An arm's gripper must come off without opening it. This part stays on the gripper and slips onto the arm's tool flange. Zero is the flange's front face; plus is toward the gripper. Angles run anticlockwise from x, seen from the arm.

- Tool flange: 39.98 mm across and 7.5 mm thick, with M2 threads in its rim every 45° from 0°, at -3.1 mm. It has a hole for a 5 mm pin on a 31.5 mm circle at 17°.
- The wrist housing, 52 mm across, begins at -8.5 mm and does not turn with the tool.
- Gripper frame: flat back with four M2.5 threads at x ±3.5, y ±16.5 mm. It is screwed on before the arm is reached, and its screws may not stand above the flange's seat.
- Contact unit: 10 mm round, with a 2.5 mm lug at 0°, 5.3 mm from the axis. It is glued in.
- Port: 6.5 mm, 10 mm from the axis at 180°, shut by a rubber blanking plug.

Every millimetre of length costs payload. Torque is up to 7.7 N m. Visible, dry room. 300 a year.

A shallow cup over the flange gives a long centring fit in little length. I turn it from 6061 bar, drill it, and paint the outside.

The cup's bore is 40.02 mm, 0.04 mm over the flange. The outside is 50 mm, so the rim is 5 mm thick. Eight counterbores sink the M2 heads and leave 2.7 mm under them; an M2 × 6 then has 3.3 mm of thread in the flange. The rim ends at -7.9 mm, 0.6 mm short of the still housing.

The floor is 2.5 mm thick. The gripper's screws go in from inside the cup, countersunk 1.45 mm deep, so that their heads lie flush and about 1 mm of straight hole remains.

The 5 mm pin is pressed into the floor and takes the torque: 7.7 / 0.01575 = 490 N, or 39 MPa on 5 × 2.5 mm. It also lets the gripper on in one position only, which suits the contacts. A 10 mm hole with a notch holds them. Beside it is a 6.5 mm port.

The model, in build123d:

```python
"""Adapter. Its z runs toward the arm, against the brief's plus: the flange's front face is at z = -7.5, and the gripper's seat at z = -10."""

import math
from dataclasses import dataclass, replace
from build123d import *

SLIM_D = 52
SEAM = 0.6  # gap between two links
EDGE = 0.3  # lead-in chamfer
SLIP = 0.04  # play of the cup on the flange: half is added to the bore, half comes off the flange
TIGHT = 0.02
CLEAR = {1.6: 1.8, 2: 2.2, 2.5: 2.7, 3: 3.4}
RECESS = {2: 4.2, 2.5: 5, 3: 6}
SINK = 2.24  # ISO 10642 head, in thread diameters
SEAL_W = 2
CAP_Z, CAP_T = 4.3, 2
OUTPUT_Z = CAP_Z + CAP_T  # front of the crossed roller bearing
CLAMP_T = 1.5
TIP_ROOM = 0.5
TUBE_Z = 1
SLIP_RING_L = 16
BALL_W = 4
LIP_T = 1
FRONT_LIP_T = 0.8
WAVE_H = 0.8
SHIELD_T = 4.2
CASE_FLANGE_T = 3
WINDING_GAP = 0.6
TUBE_END = 0.7
CARRIER_H = 6


@dataclass(frozen=True)
class Module:
    d: float  # outside
    flange_d: float  # output flange
    link_pcd: float
    screw: float  # link and cup screws, 12.9, and cup pins
    land_d: float
    journal_l: float
    bearing_d: float  # crossed roller bearing
    bearing_w: float
    seal_d: float
    spline_d: float  # circular spline
    spline_w: float
    pitch_d: float  # flexspline
    cup_l: float
    boss_d: float
    boss_t: float
    shim_t: float  # friction shim under the boss
    cup_pcd: float
    cup_screw_l: float
    tie: float  # tie screws
    tie_l: float
    tie_pcd: float
    stator_d: float  # frameless motor
    stack: float
    winding: float
    gap_d: float
    rotor_bore: float
    case_d: float
    brake_l: float
    brake_screw_l: float
    board_screw_l: float
    ledge_d: float  # bore of the ledge in the link
    mount_pcd: float
    motor_torque: float  # N m, all day
    rated: float  # N m at the output
    peak: float

    journal_z = property(lambda m: OUTPUT_Z + m.journal_l)  # its end
    cup_z = property(lambda m: OUTPUT_Z + m.bearing_w + CLAMP_T)
    boss_z = property(lambda m: m.cup_z + m.boss_t)
    cup_thread = property(lambda m: m.journal_z - m.boss_z + m.cup_screw_l + TIP_ROOM)
    shield_z = property(lambda m: m.cup_z + m.cup_l)
    spline_z = property(lambda m: m.shield_z - m.spline_w)
    nose_z = property(lambda m: m.spline_z + 0.3 + SEAL_W)  # of the rotor shaft
    case_z = property(lambda m: m.shield_z + SHIELD_T)
    ledge_z = property(lambda m: m.case_z + CASE_FLANGE_T)
    front_ball_z = property(lambda m: m.shield_z + FRONT_LIP_T)
    clip_z = property(lambda m: m.front_ball_z + BALL_W)
    stack_z = property(lambda m: m.case_z + WINDING_GAP + m.winding)
    rotor_l = property(lambda m: m.stack + 1)
    rotor_z = property(lambda m: m.stack_z + (m.stack - m.rotor_l) / 2)
    rear_ball_z = property(lambda m: m.rotor_z + m.rotor_l + 0.8)
    wall_z = property(lambda m: m.stack_z + m.stack + m.winding + WINDING_GAP)
    rear_z = property(lambda m: m.rear_ball_z + BALL_W + WAVE_H + LIP_T)
    brake_seat = property(lambda m: m.brake_screw_l - 3)
    carrier_z = property(lambda m: m.rear_z + m.brake_l)
    tube_end = property(lambda m: m.carrier_z + TUBE_END)
    liner_l = property(lambda m: m.tube_end - SLIP_RING_L - 0.2 - TUBE_Z)
    board_z = property(lambda m: m.carrier_z + CARRIER_H)
    lead_r = property(lambda m: (m.stator_d + m.gap_d) / 4)
    pilot_d = property(lambda m: m.d - 2)  # of the motor case on the end shield
    room_d = property(lambda m: m.d - 0.5)  # behind the ledge


SMALL = Module(d=45, flange_d=30.2, link_pcd=25.5, screw=2.5, land_d=22, journal_l=3, bearing_d=31, bearing_w=5, seal_d=27,
               spline_d=40, spline_w=5, pitch_d=28, cup_l=18.5, boss_d=20, boss_t=2, shim_t=0, cup_pcd=14, cup_screw_l=10, tie=2, tie_l=30, tie_pcd=35,
               stator_d=30, stack=12, winding=3, gap_d=19.5, rotor_bore=14, case_d=33, brake_l=8, brake_screw_l=8, board_screw_l=18, ledge_d=34.4, mount_pcd=39,
               motor_torque=0.12, rated=7, peak=11)
WRIST = replace(SMALL, cup_l=10, tie_l=22, stack=7, motor_torque=0.07, rated=4.9, peak=7.7)
FLOOR_T = 4.2


@dataclass(frozen=True)
class Knee:
    """A housing that turns a corner: its neck comes up the z axis, its barrel leaves along x."""
    d: float
    neck: float  # from the corner to the seams
    barrel: float
    neck_blend: float  # from the corner to where the bend begins
    barrel_blend: float
    full: float  # weight of the bend's conic: 1 is a parabola
    face: float  # to the output face that carries it
    output: float  # to the output face of its own module
    clock: float  # turns that module, so that its sockets face the opening
    opening: tuple  # edge of the cover: x, z, radius
    lip: float  # z at which the cover's screw recesses open, with 0.8 of wall left
    below: Module
    inside: Module

    rim = property(lambda k: k.face - FLOOR_T)
    screw_r = property(lambda k: k.d / 2 - 5)


HAND = Knee(SLIM_D, 34.5, 56, 32, 36, 1.3, 26.5, 57, -75, ((4, -22.3, 4.5), (9, -9, 11), (23.5, -3, 8)), -8, WRIST, WRIST)
ADAPTER_D, TOOL_FACE, ADAPTER_T = 50, 67, 2.5
RIM_SCREWS = 8
RIM_Z = -4.4
RIM_SEAT = 22.7
TOOL_PORT_D = 6.5
TOOL_PORT_R = 10
TOOL_BORE = 10
TOOL_D = 40
ISO_PCD = 31.5
ISO_PIN_D = 5
ISO_PIN_ANGLE = 17
KEY_D, KEY_OUT = 2.5, 0.3  # a round lug on each half of the tool connector lies in a notch of its bore
FRAME_SCREWS = [(x, z) for x in (-16.5, 16.5) for z in (-3.5, 3.5)]
UP = (Align.CENTER, Align.CENTER, Align.MIN)
DOWN = (Align.CENTER, Align.CENTER, Align.MAX)


def polar(r, angle, z=0):
    return Vector(r * math.cos(math.radians(angle)), r * math.sin(math.radians(angle)), z)


def half_section(*corners):
    """Sketch to revolve about z, from corners (diameter, z) or (diameter, z, chamfer)."""
    spots, points = [Vector(c[0] / 2, c[1]) for c in corners], []
    for k, corner in enumerate(corners):
        neighbours = (spots[k - 1], spots[(k + 1) % len(spots)])
        points += [spots[k] + (n - spots[k]).normalized() * corner[2] for n in neighbours] if len(corner) > 2 else [spots[k]]
    with BuildSketch(Plane.XZ) as sketch:
        with BuildLine():
            Polyline(*points, close=True)
        make_face()
    return sketch.sketch


def countersunk(d, depth, head=None):
    """Cutter for a countersunk clearance hole that goes down from z = 0."""
    head = head or SINK * d
    with BuildPart() as hole:
        revolve(half_section((0, 0), (head, 0), (CLEAR[d], (CLEAR[d] - head) / 2), (CLEAR[d], -depth), (0, -depth)), Axis.Z)
    return hole.part


def frame(origin, back, x):
    return Plane(origin, x_dir=x, z_dir=back).location


TOOL_FRONT = HAND.output + ADAPTER_T - TOOL_FACE
RIM_HOLES = [frame((0, 0, RIM_Z), polar(1, 360 * k / RIM_SCREWS), (0, 0, 1)) for k in range(RIM_SCREWS)]
FRAME_HOLES = [Pos(-z, x, TOOL_FRONT) for x, z in FRAME_SCREWS]

face, back, cup = TOOL_FRONT - ADAPTER_T, HAND.output - HAND.barrel - SEAM, TOOL_D + SLIP / 2
with BuildPart() as adapter:
    revolve(half_section((TOOL_BORE, face, 0.5), (ADAPTER_D, face, EDGE), (ADAPTER_D, back, EDGE), (cup, back, 0.5), (cup, TOOL_FRONT), (TOOL_BORE, TOOL_FRONT, 0.5)), Axis.Z)
    with Locations((TOOL_BORE / 2 + KEY_OUT, 0)):
        Hole(KEY_D / 2)
    with Locations(*[place * Pos(Z=RIM_SEAT) for place in RIM_HOLES]):
        Cylinder(RECESS[2] / 2, 3, align=UP, mode=Mode.SUBTRACT)
        Cylinder(CLEAR[2] / 2, 3, align=DOWN, mode=Mode.SUBTRACT)
    for place in FRAME_HOLES:
        add(place * countersunk(2.5, ADAPTER_T), mode=Mode.SUBTRACT)
    with Locations((-TOOL_PORT_R, 0)):
        Hole(TOOL_PORT_D / 2)
    with Locations(polar(ISO_PCD / 2, ISO_PIN_ANGLE)):
        Hole((ISO_PIN_D - TIGHT) / 2)

result = adapter.part
```
